- The bar joins a satellite's solar wing to the arm that holds it.
- Datum: the bar's middle.
- Arm: aluminium tube 150 × 40 mm, welded on at the middle. A 40 × 40 mm tube is welded beside it, centred at +860 mm. A plate for cable stops, 24 × 8 mm, is welded to the opposite side at +79 mm.
- Two hinges on the opposite side, each on two M5 screws, at −621 and −570 mm, and at +579 and +630 mm. The hinge feet are 6 mm thick, the screws 20 mm long.
- Load: during engine burns the 50 kg wing puts 45 N and 33 N m of twist on each hinge, sudden start included.
- Room when folded: 55 mm deep, 1,800 mm long.
- One a year.

Twist and bending come together, so I want a closed section. Square tube of 40 mm matches the arm's depth and the side tube, and fits the 55 mm. With a 2 mm wall, 45 N at 525 mm from the arm's edge bends it to 6 MPa, and 33 N m of twist adds 6 MPa of shear. Aluminium 6063-T6 welds to its neighbours, and these stresses are low enough for the softened metal at the welds.

The length is 1,760 mm, so that the side tube ends flush, and the bar is even about its middle.

A 2 mm wall can't hold an M5 thread, and a screw right through would crush the tube. Each screw therefore has a 5.5 mm hole on the hinge side and a 10.1 mm hole opposite. A threaded sleeve, 10 mm across, goes in through the large one and seats against the far wall, so the screw clamps solid metal.

The part in build123d (millimetres):

```python
"""Yoke crossbar. Threaded sleeves go in through the large holes, so that the hinges' screws clamp solid metal.

z runs along the bar from its end at -880 mm, so the datum, the bar's middle, is at z = 880. The hinges are on the +x side.
"""

import math
from build123d import *

BOND = 0.1
CLEAR = {3: 3.4, 4: 4.5, 5: 5.5, 6: 6.6, 8: 9, 10: 11}
YOKE_T = 40
YOKE_WALL = 2
CROSSBAR_L = 1760
YOKE_HINGE_X = 600
HINGE_SCREWS = (-21, 30)
SLEEVE_D = 10
DOWN = (Align.CENTER, Align.CENTER, Align.MAX)


def sin(degrees):
    return math.sin(math.radians(degrees))


def cos(degrees):
    return math.cos(math.radians(degrees))


def corners(width, length, at=(0, 0)):
    return [(at[0] + i * width / 2, at[1] + j * length / 2) for i, j in ((-1, -1), (1, -1), (1, 1), (-1, 1))]


def outline(points, plane=Plane.XY, radii=()):
    """A polygon as a sketch; radii lists (corner, radius)."""
    area = sum(a[0] * b[1] - a[1] * b[0] for a, b in zip(points, [*points[1:], points[0]]))
    with BuildSketch() as sketch:
        Polygon(*(points if area > 0 else points[::-1]), align=None)
        for corner, radius in radii:
            fillet(sketch.vertices().sort_by_distance((*corner, 0))[0], radius)
    return plane * sketch.sketch


def drill(points, d, depth, plane=Plane.XY):
    """Holes from the plane down."""
    with Locations(plane), Locations(*points):
        Cylinder(d / 2, depth, align=DOWN, mode=Mode.SUBTRACT)


def radial(angle, radius, z):
    """The plane that looks outward from the z axis."""
    return Plane((radius * cos(angle), radius * sin(angle), z), x_dir=(-sin(angle), cos(angle), 0), z_dir=(cos(angle), sin(angle), 0))


def box_tube(width, depth, wall, length, start=0):
    extrude(outline(corners(width, depth), Plane.XY.offset(start), [(c, wall) for c in corners(width, depth)]), length)
    extrude(outline(corners(width - 2 * wall, depth - 2 * wall), Plane.XY.offset(start)), length, mode=Mode.SUBTRACT)


def beam_holes(length, hinges):
    return [(0, length / 2 + x + screw) for x in hinges for screw in HINGE_SCREWS]


CROSSBAR_HOLES = beam_holes(CROSSBAR_L, (-YOKE_HINGE_X, YOKE_HINGE_X))

with BuildPart() as part:
    box_tube(YOKE_T, YOKE_T, YOKE_WALL, CROSSBAR_L)
    drill(CROSSBAR_HOLES, CLEAR[5], YOKE_WALL, radial(0, YOKE_T / 2, 0))
    drill(CROSSBAR_HOLES, SLEEVE_D + BOND, YOKE_WALL, radial(180, YOKE_T / 2, 0))

result = part.part
```
